The front body of a drone motor's power plug holds three live pins at 80 A peak and locks into the aircraft's socket, outdoors in chemical spray. Measured back from its front rim, the socket's nose needs a 14 mm bore with a key 2 mm wide and 1.2 mm high opposite one pin, and a coupling nut runs on a 17.5 x 2 mm stub thread over the first 17 mm; the 4.5 mm pins stand on a 7.2 mm circle with their tips 2 mm inside the rim, and each has a land from 14.5 to 16 mm to be held sideways. Behind the lands come a 13.1 mm insert that reaches back to 26.5 mm and a resin filling, and a rear cap of 15.6 mm bore slides on from behind up to 21.5 mm; 40,000 a year.

The shell must insulate, hold a thread and resist flame round live pins, so it is moulded in glass-filled nylon of V0 grade. The mould's halves part along the axis, which forms the thread without unscrewing. One slide forms the mouth and the pin holes, the other the rear; mouth and rear bore have 0.6 degrees of draft.

A 1.5 mm floor takes the pins' lands in 4.7 mm holes, with 1.5 mm of plastic between holes. The mouth opens from 14 to 14.3 mm, and the thread is 0.5 mm deep, so about 1.1 mm of wall remains under it near the rim.

The key starts 0.5 mm inside the rim and runs to the floor. It therefore turns the socket into line before the pins, 2 mm inside, can meet it. Behind, a 13.3 mm bore takes insert and resin. A 15.4 mm neck enters the rear cap, which stops against a 19.6 mm collar.

CAD program (CadQuery, mm):

```python
"""Plug shell. Heights run forward from the rear face of the plug's cap: the front rim is at z = 33.5, the shell's rear end at z = 5."""

from math import radians, tan
import cadquery as cq

EDGE = 0.3  # broken edges
LEAD_IN = 0.5  # mouths of seats
DRAFT = 1.5
PLUG_L = 33.5
BARREL_D = 17.5
COLLAR_D = 19.6
COLLAR_T = 1.5
REAR_L = 12
THREAD_PITCH, THREAD_DEEP, THREAD_ROOT, THREAD_FLANK, THREAD_Z, THREAD_TURNS = 2, 0.5, 0.6, 30, 16.5, 9
MOUTH_D, PLUG_BORE, PLUG_WALL, PLUG_DRAFT, FLOOR_Z, NECK_D, NECK_L = 14, 13.3, 1.5, 0.6, 19, 15.4, 7
PLUG_KEY_W, PLUG_KEY_H = 2, 1.2  # from the mouth to the floor: it clocks the socket before the pins meet it
CONTACT_PCD = 7.2
CONTACT_D = 4.5
SLIP = 0.1


def lean(height, angle=DRAFT):
    """How far a drafted wall moves over its height."""
    return height * tan(radians(angle))


def thread_groove():
    """One turn of the barrel's thread; it starts on the mould's parting."""
    root, flare = BARREL_D / 2 - THREAD_DEEP, lean(2 * THREAD_DEEP, THREAD_FLANK)
    path = cq.Wire.makeHelix(THREAD_PITCH, THREAD_PITCH, root)
    section = (
        cq.Sketch()
        .polygon([
            (root, -THREAD_ROOT / 2),
            (root + 2 * THREAD_DEEP, -THREAD_ROOT / 2 - flare),
            (root + 2 * THREAD_DEEP, THREAD_ROOT / 2 + flare),
            (root, THREAD_ROOT / 2),
            (root, -THREAD_ROOT / 2),
        ])
        .vertices("<X")
        .fillet(EDGE)
        .reset()
    )
    groove = cq.Workplane("XZ").placeSketch(section).sweep(path, isFrenet=True)
    return groove.rotate((0, 0, 0), (0, 0, 1), 90)


back, front, wall = REAR_L - NECK_L, REAR_L + COLLAR_T, FLOOR_Z - PLUG_WALL
mouth, nose, groove = MOUTH_D / 2 + lean(PLUG_L - FLOOR_Z, PLUG_DRAFT), THREAD_DEEP + SLIP, thread_groove()

section = (
    cq.Sketch()
    .polygon([
        (0, wall),
        (PLUG_BORE / 2, wall),
        (PLUG_BORE / 2 + lean(wall - back, PLUG_DRAFT), back),
        (NECK_D / 2 - lean(NECK_L, PLUG_DRAFT), back),
        (NECK_D / 2, REAR_L),
        (COLLAR_D / 2, REAR_L),
        (COLLAR_D / 2, front - EDGE),
        (BARREL_D / 2, front),
        (BARREL_D / 2, PLUG_L - nose),
        (BARREL_D / 2 - nose, PLUG_L),
        (mouth + EDGE, PLUG_L),
        (mouth, PLUG_L - LEAD_IN),
        (MOUTH_D / 2, FLOOR_Z),
        (0, FLOOR_Z),
        (0, wall),
    ])
    # rim of the collar
    .vertices(">X")
    .fillet(LEAD_IN)
    .reset()
    # both sides of the floor
    .vertices(cq.selectors.BoxSelector(
        (PLUG_BORE / 2 - SLIP, wall - SLIP, -1), (MOUTH_D / 2 + SLIP, FLOOR_Z + SLIP, 1)))
    .fillet(EDGE)
    .reset()
    # roots of the collar
    .vertices(cq.selectors.BoxSelector(
        (NECK_D / 2 - SLIP, REAR_L - SLIP, -1), (BARREL_D / 2 + SLIP, front + SLIP, 1)))
    .fillet(EDGE)
    .reset()
)
shell = cq.Workplane("XZ").placeSketch(section).revolve(360, (0, 0, 0), (0, 1, 0))

for turn in range(THREAD_TURNS):
    shell = shell.cut(groove.translate((0, 0, THREAD_Z + turn * THREAD_PITCH)))

# key for the socket's groove
key = (
    cq.Workplane("XY", origin=(0, 0, FLOOR_Z))
    .center(PLUG_KEY_H - MOUTH_D / 2 - (PLUG_KEY_H + LEAD_IN) / 2, 0)
    .rect(PLUG_KEY_H + LEAD_IN, PLUG_KEY_W)
    .extrude(PLUG_L - LEAD_IN - FLOOR_Z, taper=PLUG_DRAFT)
    .faces(">Z")
    .edges(">X")
    .chamfer(LEAD_IN)
)

contacts = (
    cq.Workplane("XY")
    .polarArray(CONTACT_PCD / 2, 0, 360, 3)
    .circle(CONTACT_D / 2 + SLIP)
    .extrude(PLUG_L)
)

result = shell.union(key).cut(contacts)
```
